At the end of each digit of a therapy glove, an air bellows pushes on a small bracket that stands on the cloth. All sizes start from the bellows' axis, where it passes through the bracket.

- The bellows' neck is 10 mm outside and must pass with play. Its 11.4 mm lip snaps through and holds on the far side. Between the bellows' shoulder, which is 11.6 mm across, and the lip there is 1.6 mm.
- The cloth lies 12.5 mm below the axis.
- Two 2.2 mm studs hold the bracket, 4.5 and 13.5 mm beyond the neck's opening. They belong to a cover with a channel 11.3 mm wide and 1.2 mm deep, which ends 16.5 mm beyond the opening.
- Load: 20 N along the axis.
- Sweat and daily wiping; 30,000 a year.

The load bends the foot with 20 N × 11.9 mm = 238 N mm. I take 1.2 mm stainless 304, which fills the cover's channel and leaves the neck 0.4 mm of play in its gap. The strip is 11 mm wide, and 8.6 mm remains beside a stud hole. That gives 238 / 2.06 = 115 MPa, against about 205 MPa at yield, and 304 stands the sweat.

At 30,000 a year a progressive die pays: it pierces the eye, trims and makes the one bend, with 1.2 mm inside radius. It pierces the stud holes last, because the nearer one's edge lies only 1.5 mm from the bend, which would draw it oval. The parts are then tumbled and passivated.

The eye is 10.6 mm, so the neck has 0.3 mm all round and the lip still reaches 0.4 mm past the hole. The eye's edges are broken by 0.2 mm, which takes half of that catch, because a soft neck rubs on them at each stroke. The head round the eye is 14 mm, wider than the strip, to keep 1.7 mm of metal beside the hole. The stud holes are 2.4 mm.

The part in build123d (millimetres):

```python
"""Tip bracket. The origin lies on the bellows' axis, 9 mm beyond the middle of the eye's sheet and midway between the stud holes.
Z points to the fingertip and Y down to the cloth. The program can also draw brackets with two eyes; this one has only the eye at -Z."""

from build123d import *

SHEET, BEND_R = 1.2, 1.2
STRIP_W = 11
NECK_EYE, GROMMET_EYE = (10.6, 14), (12, 16)  # hole and outside; a neck passes its eye with 0.6 of play
EYE_EDGE = 0.2  # broken by tumbling
EYES = {"inlet": {-1: GROMMET_EYE, 1: NECK_EYE}, "middle": {-1: NECK_EYE, 1: NECK_EYE}, "tip": {-1: NECK_EYE}}  # -1 is the wrist's end
CORNER_R = 1
SPAN = 18  # between the eyes of a bracket with two; this one's eye lies half of it from the origin
HEIGHT = 12.5  # from the eye's centre to the bracket's underside
FOOT_L = 16.5  # from the tip bracket's eye to the end of its foot
STUD_PITCH = 9
BRACKET_HOLE = 2.4
eyes = EYES["tip"]

reach = SPAN / 2 - SHEET / 2 - BEND_R
knee = HEIGHT - SHEET - BEND_R
with BuildPart() as part:
    with BuildSketch(Plane.XZ.offset(-HEIGHT)) as foot:
        with Locations((0, -reach)):
            Rectangle(STRIP_W, 2 * reach if 1 in eyes else FOOT_L - SPAN / 2 + reach, align=(Align.CENTER, Align.MIN))
        if 1 not in eyes:
            fillet(foot.vertices().group_by(Axis.Y)[-1], CORNER_R)
        with GridLocations(1, STUD_PITCH, 1, 2):
            Circle(BRACKET_HOLE / 2, mode=Mode.SUBTRACT)
    extrude(amount=SHEET)
    for side, (hole, outside) in eyes.items():
        with BuildSketch(Plane.YZ):
            with Locations((knee, side * reach)):
                Circle(BEND_R + SHEET)
                Circle(BEND_R, mode=Mode.SUBTRACT)
                Rectangle(HEIGHT, HEIGHT, align=(Align.MIN, Align.MIN if side > 0 else Align.MAX), mode=Mode.INTERSECT)
        extrude(amount=STRIP_W / 2, both=True)
        with BuildSketch(Plane.XY.offset(side * SPAN / 2)) as ear:
            Circle(outside / 2)
            Rectangle(STRIP_W, knee, align=(Align.CENTER, Align.MIN))
            fillet(ear.vertices().filter_by(lambda v: 1 < v.Y < knee - 1), CORNER_R)
            Circle(hole / 2, mode=Mode.SUBTRACT)
        extrude(amount=SHEET / 2, both=True)
        chamfer(part.edges(Select.LAST).filter_by(GeomType.CIRCLE).filter_by(lambda edge: abs(edge.radius - hole / 2) < 0.01), EYE_EDGE)

result = part.part
```
